A robot vacuum cleaner rests its tail on one small roller behind the drive wheels.

- It turns freely on a fixed steel pin, 2.5 mm in diameter, whose axis is 5 mm above the floor.
- It sits in a pocket 20.8 mm long. The nearest wall parallel to the pin is 5.4 mm from the pin's axis.
- The robot travels at 0.28 m/s. The roller normally carries up to 12 N, and 35 N when the robot is set down tail first.
- It runs dry among dust and hair, and must not mark hard floors.
- 200,000 are needed a year.

The pin's height fixes the diameter at 10 mm. At 0.28 m/s the roller makes about 9 turns a second with no grease, so I mould it in acetal, which slides well on steel.

It is 20 mm long, which leaves 0.4 mm at each end of the pocket. The outside falls from 10 mm at mid-length to 9.6 mm at the ends. That lets the mould part at the crown, and the rounded ends do not scratch.

The bore is 2.7 mm, 0.2 mm over the pin, and straight only for the middle 6 mm. From there it opens by 1° a side toward both ends, so two core pins can draw. The land carries 35/(2.5 × 6) = 2.3 MPa at worst. In normal running it is 0.8 MPa at a rubbing speed of 0.07 m/s, which acetal can bear dry.

CAD program (CadQuery, mm):

```python
"""Rear roller, drawn standing on end: the pin's axis is z, and the origin is on it at the roller's mid-length."""

import math
import cadquery as cq

DRAFT = 1
RUN = 0.2
REAR_D = 10
REAR_W = 20
REAR_PIN = (2.5, 30)


def turned(profile):
    """A profile of (radius, z) corners, revolved about an upright axis."""
    return cq.Workplane("XZ").polyline(profile).close().revolve(360, (0, 0), (0, 1))


def waisted(d, z0, z1, land, slope=DRAFT):
    """A long bore: a straight land in the middle, drafted toward both ends."""
    middle, r = (z0 + z1) / 2, d / 2
    mouth = r + (z1 - z0 - land) / 2 * math.tan(math.radians(slope))
    return turned([(0, z0), (mouth, z0), (r, middle - land / 2), (r, middle + land / 2), (mouth, z1), (0, z1)])


half, r = REAR_W / 2, REAR_D / 2
roller = (
    turned([(0, half), (r - 0.2, half), (r, 0), (r - 0.2, -half), (0, -half)])
    .faces("|Z")
    .edges()
    .fillet(0.6)
    .cut(waisted(REAR_PIN[0] + RUN, -half, half, 6))
)

result = roller
```
